The carrier holds a cleaning thread's reels and takes the push from the pen's nozzle. x is from the capped pen's front, rearward; y and z are from the axis.

- Housing bore: 13.8 mm square at its narrowest, with corners cut by 0.85 mm. The frame latches in two notches, 35 mm apart, and takes the carrier forward with it; a shoulder at x = 59.4 stops the carrier 0.6 mm beyond the front notch.
- Nozzle: 7.2 mm tube to x = 99.1, flange 10.6 mm wide at x = 96.3 to 97.8; it brings 20 N rearward.
- Frame: covers the -y side, inner face y = -5.6, between two lips that have inner faces at z = ±5.8 and reach up to y = -3.35. A rack on the +z lip reaches in to z = 4.2 and turns a 10.8 mm pinion, which shares the take-up reel's axle and ends at y = -5.55. The frame's collar, 10.4 mm, rests at x = 111.1 to 114.5 and runs 10 mm forward. Hooks at x = 159.7 to 162.3 hold whatever lies beyond z = ±4.35, below y = 0.9.
- Shaft: its 8 mm barrel, at x = 99.3 to 114.3, turns in the frame's collar and leads the thread.
- Reels, turning about y: supply 8.8 mm at x = 126, z = 1; take-up 10.8 mm at x = 139, z = 0. Bores are 3.6 mm at y = 5.45, narrowing 3 degrees a side. Their faces at y = 5.2 have slots, 0.45 and 0.75 mm deep, for one-way detents.
- Used thread must pass round the supply pack, which must be visible from +z.
- Return spring: 5 mm inside, seat x = 146.2, 7.8 N.

200,000 a year.

An open box can be formed by two mould halves and loaded with its reels from one side. I choose a translucent ABS, so that the supply pack shows through the 0.95 mm side wall.

The nozzle's flange sits in a pocket, where two small ribs press it against the web behind; that web takes the 20 N. A 1.8 mm partition meets the frame's collar at rest and has a rounded slit for the thread.

The axles are 3.4 mm at the floor and taper by 3 degrees, which suits the reels and the mould. A curved fence leads used thread round the supply pack, and a keeper holds it in line with the take-up reel.

Detent arms are cut free from the floor. The supply arm is soft, 1.1 mm wide and 0.8 thick at its root, to brake lightly. The take-up arm, 2.1 by 1.05 mm, is stiff, to strike audibly.

Two rails reach back under the hooks and flex to snap in. A ribbed 4.6 mm post centres the spring.

CAD program (FreeCAD, mm):

```python
"""Carrier. The reel box, open toward the frame."""

from math import cos, radians, sin, sqrt, tan

import FreeCAD as App
import Part
from FreeCAD import Vector

PLAY = 0.2
DRAFT = 0.5
GRIP = 0.05  # by which the flange's ribs and the nozzle's seats are tight
EXTENSION = 35  # from notch to notch: the nozzle reaches 37 or 72
OVERTRAVEL = (0.3, 0.6)  # behind the rear notch and beyond the front one, so that the latch always drops in
ROOM_X = 59.4
NOZZLE_D = 7.2
NOZZLE_REAR_X = 99.1
FLANGE_X = (96.3, 97.8)
FLANGE_H = 10.6
BARREL_X = (NOZZLE_REAR_X + PLAY, 114.3)
CASE, CASE_CORNER, WALL = 6.75, 0.8, 1  # half the side of the carrier with its frame, their chamfer and their wall
INSIDE, FLOOR_Y, PLATE_Y, RIM_Y, PARTITION = 5.8, 5.45, -5.6, -3.25, 1.8
CARRIER_X = (ROOM_X + EXTENSION + OVERTRAVEL[1], 146.2)
COLLAR_X = (111.1, BARREL_X[1] + PLAY)
SUPPLY_X, SUPPLY_Z, TAKEUP_X, AXLE_D, AXLE_TAPER = 126, 1, 139, 3.4, 3
FENCE_R, FENCE_ARC, KEEPER_X, KEEPER_Y, KEEPER_Z = (4.7, 5.8), (190, 95), (129.7, 131.3), 1.2, -2.9
DETENT_L, DETENT_Y, DETENT_Z, DETENT_TIP, CATCH, SLIT = 9.5, 5.3, 4.8, 0.7, 0.5, 0.9  # an arm's length, face, upper edge and end, and its catch before the axle
BRAKE, CLICK = (1.1, 0.8, 0.45), (2.1, 1.05, 0.75)  # the supply and take-up reels' detent arms: width, root, lift
RAIL_X, RAIL_Y, RAIL_Z = 162.8, 0.75, (3.75, 4.85)
POST_D = 4.6
POST_L = 15
SUPPLY = (8.8, 5, -2.2)
REEL_Y = 5.2
CHEEK = 0.9
MODULE = 0.6
PINION_TEETH = 16
PITCH_R = MODULE * PINION_TEETH / 2


def block(x, y, z):
    """A box between two values on each axis."""
    return Part.makeBox(x[1] - x[0], y[1] - y[0], z[1] - z[0], Vector(x[0], y[0], z[0]))


def lean(height, draft=DRAFT):
    return height * tan(radians(draft))


def drafted(x, y, z):
    """A block with its full size at the first value of y, narrowing by the draft to the second."""
    outlines = []
    for level, inset in ((y[0], 0), (y[1], lean(abs(y[1] - y[0])))):
        x0, x1 = x[0] + inset, x[1] - inset
        z0, z1 = z[0] + inset, z[1] - inset
        outlines.append(Part.makePolygon([
            Vector(x0, level, z0), Vector(x1, level, z0), Vector(x1, level, z1),
            Vector(x0, level, z1), Vector(x0, level, z0),
        ]))
    return Part.makeLoft(outlines, True, True)


front, rear = CARRIER_X
thrust_x, seat = COLLAR_X[1], (NOZZLE_D - GRIP) / 2


def slit_outline(y, inset):
    """The strand's slit, drawn in by the inset."""
    step, r = thrust_x + PARTITION, 1 + inset
    narrow, wide = 1.7 / 2 - inset, 4.4 / 2 - inset
    arc_x, arc_z = step - 1, 1.7 / 2 + 1  # centre of the rounding
    mid_x, mid_z = arc_x + r / sqrt(2), arc_z - r / sqrt(2)
    start, shoulder, end = thrust_x - 0.5 + inset, step + inset, step + 0.5 - inset
    stem = Part.makePolygon([
        Vector(arc_x, y, narrow),
        Vector(start, y, narrow),
        Vector(start, y, -narrow),
        Vector(arc_x, y, -narrow),
    ])
    lower = Part.Arc(Vector(arc_x, y, -narrow), Vector(mid_x, y, -mid_z), Vector(shoulder, y, -arc_z))
    head = Part.makePolygon([
        Vector(shoulder, y, -arc_z),
        Vector(shoulder, y, -wide),
        Vector(end, y, -wide),
        Vector(end, y, wide),
        Vector(shoulder, y, wide),
        Vector(shoulder, y, arc_z),
    ])
    upper = Part.Arc(Vector(shoulder, y, arc_z), Vector(mid_x, y, mid_z), Vector(arc_x, y, narrow))
    return Part.Wire(stem.Edges + [lower.toShape()] + head.Edges + [upper.toShape()])


def fence_outline(y, inset):
    """The fence's curved slot, drawn in by the inset."""
    r, w = sum(FENCE_R) / 2, (FENCE_R[1] - FENCE_R[0]) / 2 - inset
    start, end = FENCE_ARC[0], sum(FENCE_ARC)
    middle = (start + end) / 2

    def at(radius, angle, along=0):
        a = radians(angle)
        return Vector(
            SUPPLY_X + radius * cos(a) - along * sin(a),
            y,
            SUPPLY_Z + radius * sin(a) + along * cos(a),
        )

    arcs = (
        Part.Arc(at(r - w, start), at(r - w, middle), at(r - w, end)),
        Part.Arc(at(r - w, end), at(r, end, w), at(r + w, end)),
        Part.Arc(at(r + w, end), at(r + w, middle), at(r + w, start)),
        Part.Arc(at(r + w, start), at(r, start, -w), at(r - w, start)),
    )
    return Part.Wire([arc.toShape() for arc in arcs])


carrier = drafted(CARRIER_X, (RIM_Y, CASE), (-CASE, CASE))
corners = [
    edge for edge in carrier.Edges
    if abs(edge.CenterOfMass.y - CASE) < 0.01 and abs(edge.CenterOfMass.z) > 1
]
carrier = carrier.makeChamfer(CASE_CORNER - 0.1, corners)

# rooms for the nozzle's flange, which two ribs press against the web behind it, for the barrel and for the reels
depth = FLOOR_Y - RIM_Y
flange_room = drafted((FLANGE_X[0] - PLAY, FLANGE_X[1] + lean(-RIM_Y)), (RIM_Y, FLOOR_Y), (-INSIDE, INSIDE))
for way in (1, -1):
    rib = Part.makeCone(
        0.5,
        0.5 + lean(depth),
        depth,
        Vector(FLANGE_X[0] + GRIP - 0.5, RIM_Y, way * (FLANGE_H - 1.6) / 2),
        Vector(0, 1, 0),
    )
    flange_room = flange_room.cut(rib)
carrier = carrier.cut(flange_room)
for x in ((NOZZLE_REAR_X, thrust_x), (thrust_x + PARTITION, rear - WALL)):
    carrier = carrier.cut(drafted(x, (RIM_Y, FLOOR_Y), (-INSIDE, INSIDE)))

# seats for the nozzle
sides = Part.makePolygon([
    Vector(front, 0, seat),
    Vector(front, RIM_Y, seat + 0.1),
    Vector(front, RIM_Y, -seat - 0.1),
    Vector(front, 0, -seat),
])
bottom = Part.Arc(Vector(front, 0, -seat), Vector(front, seat, 0), Vector(front, 0, seat))
seats = Part.Face(Part.Wire(sides.Edges + [bottom.toShape()]))
carrier = carrier.cut(seats.extrude(Vector(NOZZLE_REAR_X + PLAY - front, 0, 0)))

# guides between the frame's lips
carrier = carrier.fuse(
    block((thrust_x, thrust_x + PARTITION), (PLATE_Y + PLAY, RIM_Y), (0.1 - INSIDE, INSIDE - 0.1))
).fuse(block((rear - WALL, rear), (PLATE_Y + PLAY, RIM_Y), (0.1 - INSIDE, PITCH_R - MODULE - PLAY)))

# slit for the strand, rounded where its legs part
slit = Part.makeLoft([slit_outline(PLATE_Y, 0), slit_outline(2, lean(2 - PLATE_Y))], True, True)
carrier = carrier.cut(slit)

# axles
axle_l = FLOOR_Y - PLATE_Y - 0.3
for x, z in ((SUPPLY_X, SUPPLY_Z), (TAKEUP_X, 0)):
    axle = Part.makeCone(
        AXLE_D / 2,
        AXLE_D / 2 - lean(axle_l, AXLE_TAPER),
        axle_l,
        Vector(x, FLOOR_Y, z),
        Vector(0, -1, 0),
    )
    carrier = carrier.fuse(axle)

# fence that leads the used strand round the fresh pack
fence_h = FLOOR_Y - SUPPLY[2] + CHEEK
fence = Part.makeLoft([fence_outline(FLOOR_Y, 0), fence_outline(FLOOR_Y - fence_h, lean(fence_h))], True, True)
carrier = carrier.fuse(fence)

# keeper that holds it in line with the take-up reel, above a window in the floor
carrier = carrier.fuse(block(KEEPER_X, (KEEPER_Y - WALL, KEEPER_Y), (-INSIDE, KEEPER_Z)))
carrier = carrier.cut(block(KEEPER_X, (KEEPER_Y, CASE), (0.1 - INSIDE, KEEPER_Z)))

# Detent arms, cut free from the floor; each lets its reel turn one way. The soft one brakes the supply reel; the stiff one strikes the take-up reel
for x, (width, root, lift) in ((SUPPLY_X, BRAKE), (TAKEUP_X, CLICK)):
    start, nub, end, low = x - DETENT_L, x - CATCH + 0.05, x + 0.8, DETENT_Z - width
    carrier = carrier.cut(block((start, end + SLIT), (FLOOR_Y, CASE), (low - SLIT, DETENT_Z + SLIT)))
    points = [
        (start - WALL, DETENT_Y + root), (start - WALL, DETENT_Y), (nub, DETENT_Y), (nub, REEL_Y - lift),
        (end - 0.1, DETENT_Y), (end, DETENT_Y), (end, DETENT_Y + DETENT_TIP), (start, DETENT_Y + root),
    ]
    outline = Part.makePolygon([Vector(px, py, low) for px, py in points + points[:1]])
    carrier = carrier.fuse(Part.Face(outline).extrude(Vector(0, 0, width)))

# rails, which snap under the frame's hooks
for z in (RAIL_Z, (-RAIL_Z[1], -RAIL_Z[0])):
    carrier = carrier.fuse(drafted((rear - 0.5, RAIL_X), (RIM_Y, RAIL_Y), z))

# ribbed spring post
post_x = (rear - 0.5, rear - 0.5 + POST_L)
long, thin = (-POST_D, POST_D), (-WALL / 2, WALL / 2)
core = Part.makeCylinder(POST_D / 2, POST_L, Vector(post_x[0], 0, 0), Vector(1, 0, 0))
core = core.rotated(Vector(0, 0, 0), Vector(1, 0, 0), 45)  # its seam falls between the ribs
post = block(post_x, long, thin).fuse(block(post_x, thin, long)).common(core)
carrier = carrier.fuse(post)

result = carrier.removeSplitter()
Part.show(result)
```
